- Forms either side wall of a 1:12 miniature chest with two drawers. The chest is 51 mm wide over both sides and 43.5 mm high, because a desk top slides across it at that height.
- Heights from the floor: bottom board 0 to 2.5 mm, divider 20.5 to 23 mm, top board 41 to 43.5 mm.
- Depths from the front edge: top and bottom boards 38 mm, divider 34 mm.
- All three are 48 mm long and centred in the chest's width.
- The back panel is 47.8 mm wide, 38.5 mm high and 2 mm thick. It goes in from the rear, its front face 34 mm behind the front edge.
- Drawers need 46 mm clear between the two sides.
- A neighbouring case closes against the outer face.
- Load: 30 N down on the top edge.
- Heated rooms, photographed close up beside pale wooden furniture.
- 10,000 a year.

The 46 mm between sides leaves 2.5 mm for each wall, and the 48 mm boards must enter it by 1 mm. I use solid beech, 43.5 × 38 × 2.5 mm, with the grain upright so that the height stays put.

Top and bottom boards sit in 2.5 mm end rebates. The divider sits in a 2.7 mm groove, which leaves 0.1 mm for glue on each flank. A rebate along the rear 4 mm gives the back panel a shoulder at 34 mm. All are 1 mm deep. The rounded ends keep 0.7 mm flat, and 30 N on 0.7 × 38 mm is 1.1 MPa.

The piece is alike at both ends, so one part turned over serves left and right. The housings run out at the edges, so ten pieces can be routed from one strip in a single set-up without cutter radii in the corners. The outer face stays plain, and its top and bottom edges are sanded to a 0.8 mm radius after gluing.

The part in FreeCAD (millimetres):

```python
"""Chest side. Alike at both ends, so that one piece serves left and right.

Drawn lying on its outer face (z = 0): x runs along the height, y back from the front edge.
"""

import FreeCAD as App
import Part
from FreeCAD import Vector

DEPTH = 38
HEIGHT = 46
BOARD_T = 2.5
HOUSING = 1  # depth of all grooves and rebates
GLUE = 0.1  # room on each flank of a groove
CORNER_R = 0.8  # outer corners, sanded round after gluing
BACK_Y = 34  # inner face of the chest back
CHEST_H = HEIGHT - BOARD_T  # the long top lies on the chest
DIVIDER_Z = (CHEST_H - BOARD_T) / 2
LIP = BOARD_T - HOUSING
CHEST_SIDE = (CHEST_H, DEPTH, BOARD_T)
DIVIDER_GROOVE = (DIVIDER_Z - GLUE, DIVIDER_Z + BOARD_T + GLUE)


def cut_housing(part, along, across):
    """A groove or rebate in the inner face, between two x and two y."""
    housing = Part.makeBox(
        along[1] - along[0], across[1] - across[0], HOUSING,
        Vector(along[0], across[0], LIP),
    )
    return part.cut(housing)


def end_edges(part):
    """The two edges across the ends of the show face."""
    edges = []
    for edge in part.Edges:
        a, b = [v.Point for v in edge.Vertexes]
        if max(abs(a.z), abs(b.z), abs(a.x - b.x)) < 1e-5:
            edges.append(edge)
    return edges


side = Part.makeBox(*CHEST_SIDE)
for x in (0, CHEST_H - BOARD_T):  # top and bottom
    side = cut_housing(side, (x, x + BOARD_T), (0, DEPTH))
side = cut_housing(side, DIVIDER_GROOVE, (0, DEPTH))
side = cut_housing(side, (0, CHEST_H), (BACK_Y, DEPTH))  # rebate for the back
side = side.removeSplitter()
side = side.makeFillet(CORNER_R, end_edges(side))

result = side
Part.show(result)
```
